On each side of an underwater vehicle a level plate, 6 mm thick, stands out from an aluminium sleeve of 139.5 mm outside radius, at the height of the sleeve's axis, and carries a 1.9 kg thruster 249 mm from that axis. The plate needs bracing against up-and-down bending where it meets the 2.5 mm sleeve: once from below, where it is 80 mm wide from the sleeve outward, and once from above, where it is only 49 mm wide. Plate and sleeve are aluminium, in sea water; 480 braces a year, one shape for all four places.

Without a brace the plate's bending would enter the thin sleeve along a single line. A triangle standing on edge spreads it over a height of the sleeve instead.

It reaches 44 mm along the plate, which stays inside the narrower place's 49 mm, so one shape serves above and below, port and starboard. Its back reaches 36 mm from the plate's middle. Beyond 19 mm it follows the sleeve's 139.5 mm radius; nearer the plate it is cut straight, and there the sleeve's bulge holds it off by 0.24 mm, a gap that the weld bridges easily.

It is laser cut from 6 mm 5052-H32, the plate's own thickness, so both can come from one sheet and take the same weld heat. The outer tip is left 3 mm high and the top about 3 mm wide, because a sharp point would melt away in welding. It is flat, so turning it over costs nothing.

The part in FreeCAD (millimetres):

```python
"""Gusset."""

import math
import FreeCAD as App
import Part
from FreeCAD import Vector

HULL_R = 137
SLEEVE_T = 2.5
SLEEVE_R = HULL_R + SLEEVE_T
WING_T = 6
GUSSET_L = 44
GUSSET_H = 36


def sin(degrees):
    return math.sin(math.radians(degrees))


def cos(degrees):
    return math.cos(math.radians(degrees))


def on_sleeve(z):
    return Vector(math.sqrt(SLEEVE_R**2 - z**2), z, 0)


foot, top = on_sleeve(WING_T / 2), on_sleeve(GUSSET_H)
arc_end = Vector(SLEEVE_R * cos(8), SLEEVE_R * sin(8), 0)
arc_mid = on_sleeve((top.y + arc_end.y) / 2)

lines = Part.makePolygon([
    arc_end,
    foot,
    foot + Vector(GUSSET_L, 0, 0),
    foot + Vector(GUSSET_L, 3, 0),
    top + Vector(3, 1, 0),
    top,
])
arc = Part.Arc(top, arc_mid, arc_end).toShape()
outline = Part.Wire(lines.Edges + [arc])

result = Part.Face(outline).extrude(Vector(0, 0, WING_T))
Part.show(result)
```
